Torque of 2 N·m at 1,450 rpm passes through this part from a vacuum pump's motor to a floating cross that drives the first rotor. Measured from the shoulder on the motor shaft, the 11 mm shaft ends at 23 mm and has a 4 mm cross hole at 6 mm for a pin 16 mm long; the lip of an 18 mm oil seal runs at 20 mm, inside a carrier whose hole narrows to 20 mm just beyond; the cross begins at 36.3 mm, its tongue, 3.94 mm wide and 17 mm long, reaches back to 33.3 mm, and a 3.5 mm pilot reaches 31.3 mm. The part enters the seal from the motor's side, works in oil at 70 to 90 °C and up to 0.6 bar gauge ahead of the lip, must let none through to the motor, and is needed 3,000 times a year.

One turned piece serves as shaft sleeve, seal track and driver. C45 can be hardened just where it wears: on the track under the lip, which is then plunge-ground, and in the slot that the tongue works in.

The 11 mm bore is reamed 24 mm deep, 1 mm more than the shaft needs, so the part seats on the shoulder. About 3 mm of solid steel remains between the bore's end and the pilot's hole, which stops oil from running along the shaft behind the seal. The cross pin carries 2,000 N·mm / 11 mm = 180 N at each side of the shaft.

At 36 mm long, the end stays 0.3 mm short of the cross. The drive slot is 4 mm wide and 3.2 mm deep, which leaves the tongue 0.06 mm of side play and 0.5 mm below its tip. The pilot's hole is 3.8 mm, loose enough for the cross to float. The last 4 mm taper from 18 to 16.4 mm, which centres the part in the seal but doesn't keep the lip off the slot. Relaxed, the lip measures about 17 mm, so it meets the taper 1.5 mm from the end and drags over the slot's edges for the other 1.7 mm; a nick there would let oil through to the motor. The slot's edges must therefore be deburred, and the part must enter the seal under a smooth, round-nosed fitting cap with a 0.3 mm wall that covers the slot and the taper. At 18.6 mm outside, the cap passes the carrier's 20 mm hole and is drawn off on the pump's side before the cross goes in.

CAD program (build123d, mm):

```python
"""Drive coupling."""

from collections import namedtuple
from math import radians, tan
from build123d import *

UP = (0, 0, 1)
DOWN = (0, 0, -1)
NEAR = (0, -1, 0)
HANG = (Align.CENTER, Align.CENTER, Align.MAX)
Bore = namedtuple("Bore", "at way d depth kind", defaults=["drill"])  # kind: drill, flat, ream, tap or sink
PITCH = {2.5: 0.45, 3: 0.5, 4: 0.7, 5: 0.8, 6: 1, 8: 1, 12: 1.5, 14: 1.5}


def slope(length, angle):
    return length * tan(radians(angle))


JOURNAL_D = 18
DRIVE_SLOT_W = 4
DRIVE_SLOT_DEEP = 3.2
PILOT_D = 3.5
PILOT_L = 2
COUPLING_L, SHAFT_D, CROSS_PIN_Z = 36, 11, 6
COUPLING = [(0, COUPLING_L), (8.2, COUPLING_L), (JOURNAL_D / 2, COUPLING_L - 4), (JOURNAL_D / 2, 0), (0, 0)]
PILOT_HOLE = lambda z: Bore((0, 0, z), DOWN, PILOT_D + 0.3, DRIVE_SLOT_DEEP + PILOT_L)
COUPLING_HOLES = [Bore((0, 0, 0), UP, SHAFT_D, 24, "ream"), PILOT_HOLE(COUPLING_L), Bore((0, JOURNAL_D / 2, CROSS_PIN_Z), NEAR, 4, JOURNAL_D + 1)]


def facing(at, way):
    return Plane(at, z_dir=way).location


def turned(points):
    """A solid of revolution about z."""
    with BuildPart() as solid:
        with BuildSketch(Plane.XZ) as outline:
            Polygon(*[p[:2] for p in points], align=None)
            for r, z, corner in (p for p in points if len(p) == 3):
                fillet(outline.vertices().sort_by_distance((r, z, 0))[0], corner)
        revolve(axis=Axis.Z)
    return solid.part


def pilot(hole):
    """Diameter and depth of the drill that makes a hole, or goes before its tap or reamer."""
    if hole.kind == "tap":
        return hole.d - PITCH[hole.d], hole.depth + 2 * PITCH[hole.d]
    return (round(hole.d - 0.2, 1), hole.depth + 1) if hole.kind == "ream" else (hole.d, hole.depth)


def drill(holes):
    for hole in holes:
        d, depth = pilot(hole)
        outline = [(0, 0), (hole.d / 2, 0), (hole.d / 2, hole.depth), (d / 2, hole.depth), (d / 2, depth), (0, depth + slope(d / 2, 20) * (hole.kind != "flat"))]
        outline = [(0, 0), (hole.d / 2, 0), (0, hole.depth)] if hole.kind == "sink" else list(dict.fromkeys(outline))
        add(facing(hole.at, hole.way) * turned(outline), mode=Mode.SUBTRACT)


def drive_slot(z, align):
    with Locations((0, 0, z)):
        Box(DRIVE_SLOT_W, JOURNAL_D + 1, DRIVE_SLOT_DEEP, align=align, mode=Mode.SUBTRACT)


with BuildPart() as coupling:
    add(turned(COUPLING))
    drive_slot(COUPLING_L, HANG)
    drill(COUPLING_HOLES)

result = coupling.part
```
